- Takes the drive of a robot's last joint forward through the wrist, from a mitre gear to a ring gear.
- Datum: the point where the mitre gears' axes cross; distances run forward along the shaft.
- Mitre gear: bore 8 mm, back face at 20 mm, 3 mm cross pin at 16 mm. A 1.5 mm shim with a 10.1 mm bore follows it.
- Rear bearing 10 × 22 × 6, from 21.5 mm, free to slide in its housing.
- Front bearing 12 × 24 × 6, from 125 to 131 mm, held in its housing. It must fix the shaft lengthways.
- Ring gear: module 0.8, 65 teeth, from 137 to 145 mm, axis 36 mm away. A wall follows at 147 mm.
- Both bearings go on from the mitre end.
- 0.54 N m peak, reversing, at up to 5,600 rpm, in grease.
- 300 a year.

With 36 mm between the axes, the pinion has 2 × 36 / 0.8 − 65 = 25 teeth. Its root circle is 18 mm, too small to bore out and key safely on a 12 mm shaft, so teeth and shaft are one piece. The peak tooth load is only 0.54 N m / 10 mm = 54 N. Wear decides, hence 16MnCr5, turned, hobbed and case-hardened. Hardening warps so slender a shaft by more than the 0.01 mm of interference at its bearings, so both bearing seats are left with stock and ground afterwards.

The diameters rise toward the teeth: 8 mm for the mitre gear, 10 for the rear bearing, 11.7 for the long shank, 12 for the front bearing. The front bearing thus slides freely along the shank and is pressed only over the last 10 mm. It stops against a 15 mm shoulder, and a circlip in an 11.5 mm groove holds it from behind. The shaft is then fixed at one end and can grow toward the other.

That shoulder is smaller than the teeth's root, so the hob runs out over it. The teeth are 10 mm wide, 1 mm more than the ring gear at each end, and stop 1 mm short of the wall.

The model, in CadQuery:

```python
"""J6 pinion shaft."""

import math
import cadquery as cq


class Gear:
    def __init__(self, module, teeth, width, backlash):
        self.module = module
        self.teeth = teeth
        self.width = width
        self.backlash = backlash

    @property
    def tip(self):
        return self.module * (self.teeth + 2)


def polar(radius, angle):
    return radius * math.cos(math.radians(angle)), radius * math.sin(math.radians(angle))


LEAD_IN = 0.5
PLAY = 0.04  # comes off a spigot
SMALL_FIT = 0.01
J6_PINION = Gear(0.8, 25, 10, 0.04)
MITRE_MOUNT = 20
MITRE_BORE = 8
MITRE_PIN_AT = 16
MITRE_PIN = 3
SMALL_BEARING = (10, 22, 6)  # 6900, sealed like the 6901
PINION_BEARING = (12, 24, 6)  # 6901
SHIM = (10.1, 13.5, 1.5)  # passes a mitre gear's thrust to the inner ring
SMALL_JOURNAL = SMALL_BEARING[0] + SMALL_FIT
PINION_JOURNAL = PINION_BEARING[0] + SMALL_FIT
PINION_X, PINION_BEARING_X, PINION_SHANK, PINION_SHOULDER = 136, (MITRE_MOUNT + SHIM[2], 125), 11.7, 15  # the front bearing locates the shaft and the rear one floats
CIRCLIP_GROOVE = (11.5, 1.1)
GEAR_CHAMBER_X = PINION_BEARING_X[1] + PINION_BEARING[2]


def flank(gear, radius):
    """Half the angle that a 20 degree involute tooth takes up at a radius."""
    base = gear.module * gear.teeth / 2 * math.cos(math.radians(20))
    roll = math.acos(min(base / radius, 1))
    return math.degrees((math.pi / 2 - gear.backlash / gear.module) / gear.teeth + math.tan(math.radians(20)) - math.radians(20) - math.tan(roll) + roll)


def toothed(gear, z):
    """Spur teeth from height z up, with one tooth on +X."""
    root, tip = gear.module * (gear.teeth / 2 - 1.25), gear.tip / 2
    start = gear.module * gear.teeth / 2 * math.cos(math.radians(20))
    middle = (start + tip) / 2

    def at(r, side, k):
        return polar(r, k * 360 / gear.teeth + side * flank(gear, r))

    outline = cq.Workplane("XY", origin=(0, 0, z)).moveTo(*at(root, -1, 0))
    for k in range(gear.teeth):
        if k:
            outline = outline.lineTo(*at(root, -1, k))
        outline = (
            outline.lineTo(*at(start, -1, k))
            .threePointArc(at(middle, -1, k), at(tip, -1, k))
            .lineTo(*at(tip, 1, k))
            .threePointArc(at(middle, 1, k), at(start, 1, k))
            .lineTo(*at(root, 1, k))
        )
    return outline.close().extrude(gear.width)


def stepped(start, *steps):
    """The (radius, height) corners of a turned contour from steps of (diameter, where it ends)."""
    corners = []
    for d, end in steps:
        corners += [(d / 2, start), (d / 2, end)]
        start = end
    return corners


rear_x, front_x = PINION_BEARING_X
outside = stepped(
    8,
    (MITRE_BORE - PLAY, MITRE_MOUNT),
    (SMALL_JOURNAL, rear_x + SMALL_BEARING[2]),
    (PINION_SHANK, front_x - 4),
    (PINION_JOURNAL, front_x - CIRCLIP_GROOVE[1]),
    (CIRCLIP_GROOVE[0], front_x),
    (PINION_JOURNAL, GEAR_CHAMBER_X),
    (PINION_SHOULDER, PINION_X + 1),
)
pin_hole = cq.Workplane("YZ", origin=(0, 0, MITRE_PIN_AT)).circle(MITRE_PIN / 2).extrude(MITRE_BORE, both=True)

shaft = (
    cq.Workplane("XZ")
    .polyline([(0, outside[0][1]), *outside, (0, outside[-1][1])])
    .close()
    .revolve(360, (0, 0), (0, 1))
    .faces("<Z")
    .chamfer(LEAD_IN)
    .union(toothed(J6_PINION, PINION_X))
    .cut(pin_hole)
)

result = shaft
```
